- Carries the nose wheel of a robot that rides along a gutter's lip.
- Datum: the wheel's centre, x across, y along, z up.
- Wheel: 36 across, 20 wide, with a 2 mm collar on its left side. The lip's top is 14 below the axle.
- Axle: an M4 x 40 screw from the right. Between its washer and the wheel's bearing lies a spacer 6.5 across, from x 10 to x 20. Tightening must clamp the bearings, not squeeze the carrier.
- Above: a flat channel floor at z 6, with a well for the wheel and M4 threads at x 0, y ±25.5. It has a 4.3 locating hole at x -17, y -14, and a slot of that width at y 14.
- Load: up to 140 N upward on the wheel, when someone leans on the robot's nose.
- 10 needed a year; dry outdoor use.

The wheel needs support on both sides in the low space between the lip and the channel. A flat plate 11 mm thick with a window for the wheel does this. Its underside stays 9 mm above the lip. The window leaves 1.5 mm beyond the wheel at each end.

It is printed in PETG on its underside, with the two locating pegs upward. The left rail is 10 mm wide, to hold an M4 insert for the axle. The right rail is 6 mm wide and has a 6.7 mm hole, through which the spacer passes and stands 2 mm proud. The screw therefore clamps spacer, bearings and collar against the insert's side and never pinches the rails together.

The load presses the plate up against the channel. Even if the right rail had to span the 39 mm window alone with half of it, 70 N, it would see only about 9 MPa beside its hole. Two countersunk M4 screws in the end webs hold the plate up, with nothing standing out below.

CAD program (build123d, mm):

```python
"""Nose fork. The wheel's centre, which is the brief's datum, lies here at x 0, y 84, z 18."""

from build123d import *

RIGHT = (1, 0, 0)
BACK = (0, 1, 0)
DOWN = (0, 0, -1)
UP = (0, 0, 1)
HANGS, STANDS = (Align.CENTER, Align.CENTER, Align.MAX), (Align.CENTER, Align.CENTER, Align.MIN)


def facing(x, y, z, way):
    """A place whose z points that way: out of the work for a screw, a nut or a hole."""
    return Plane((x, y, z), z_dir=way).location


def deeper(places, depth):
    return [place * Pos(0, 0, -depth) for place in places]


LEAD = 0.5  # lead-in chamfer
KEY_PLAY = 0.2  # the spacer's hole is so much wider than the spacer
CLEAR = {2.2: 2.6, 3: 3.4, 4: 4.5, 5: 5.5, 6: 6.6, 8: 8.4}  # ISO 273 clearance holes
INSERT = {3: (4, 5), 4: (5, 6)}  # heat-set inserts: their hole, into whose wall the knurl melts, and their length
LOCATOR_D, LOCATOR_L = 4, 4  # printed pegs that place one piece on the next
SUNK_HEAD = 2.24  # ISO 10642: head over thread
B624 = (4, 6.9, 13, 5)
CHANNEL_X1 = 18
CHANNEL_Z0 = 24
BRACKET_Z0 = 13
NOSE_Y = 84
LEAD_Y = 296
LIP_WHEEL_R = 18
LIP_WHEEL_HALF = 10
LIP_WHEELS = [Plane((0, y, LIP_WHEEL_R), BACK, RIGHT).location for y in (NOSE_Y, LEAD_Y)]
FORK_X0, FORK_HALF, FORK_L, FORK_GAP = -22, 12, 62, 1.5
FORK_SEATS = [wheel * Pos(0, 0, -FORK_HALF) for wheel in LIP_WHEELS]
FORK_PEGS = [[facing(FORK_X0 + 5, y + side * 14, CHANNEL_Z0, UP) for side in (-1, 1)] for y in (NOSE_Y, LEAD_Y)]
FORK_SCREWS = [facing(0, NOSE_Y + side * (FORK_L / 2 - 5.5), BRACKET_Z0, DOWN) for side in (-1, 1)]
LIP_SPACER = 4.2, [(6.5, 2 * (LIP_WHEEL_HALF - B624[3]))]


def block(xs, ys, zs, mode=Mode.ADD):
    with Locations((min(xs), min(ys), min(zs))):
        Box(*(abs(b - a) for a, b in (xs, ys, zs)), align=Align.MIN, mode=mode)


def holes(places, d, depth, lead=0):
    with Locations(*places):
        Cylinder(d / 2, depth, align=HANGS, mode=Mode.SUBTRACT)
        if lead:
            Cone(d / 2, d / 2 + lead, lead, align=HANGS, mode=Mode.SUBTRACT)


def sink_depth(thread):
    return (SUNK_HEAD * thread + 0.2 - CLEAR[thread]) / 2


def countersunk(places, thread, depth, sunk=0):
    holes(places, CLEAR[thread], depth, sink_depth(thread))
    if sunk:
        holes(deeper(places, -sunk), SUNK_HEAD * thread + 0.2, sunk)


def insert_holes(places, thread, depth=None):
    d, length = INSERT[thread]
    holes(places, d, depth or length + 2.5, 0.3)


def pegs(places):
    with Locations(*deeper(places, LEAD - LOCATOR_L)):
        Cylinder(LOCATOR_D / 2, LOCATOR_L - LEAD, align=HANGS)
        Cone(LOCATOR_D / 2, LOCATOR_D / 2 - LEAD, LEAD, align=STANDS)


def fork(k):
    """What a plate under the channel needs to carry a lip wheel: the window, the axle's two seats, and the pegs."""
    y, reach = LIP_WHEELS[k].position.Y, LIP_WHEEL_R + FORK_GAP
    block((-FORK_HALF, FORK_HALF), (y - reach, y + reach), (BRACKET_Z0, CHANNEL_Z0), Mode.SUBTRACT)
    holes([LIP_WHEELS[k] * Pos(0, 0, CHANNEL_X1)], LIP_SPACER[1][0][0] + KEY_PLAY, CHANNEL_X1, 0.3)
    insert_holes([FORK_SEATS[k]], 4)
    pegs(FORK_PEGS[k])


with BuildPart() as plate:
    with BuildSketch(Plane.XY.offset(BRACKET_Z0)):
        with Locations(((FORK_X0 + CHANNEL_X1) / 2, NOSE_Y)):
            RectangleRounded(CHANNEL_X1 - FORK_X0, FORK_L, 6)
    extrude(amount=CHANNEL_Z0 - BRACKET_Z0)
    fork(0)
    countersunk(FORK_SCREWS, 4, CHANNEL_Z0 - BRACKET_Z0)

result = plate.part
```
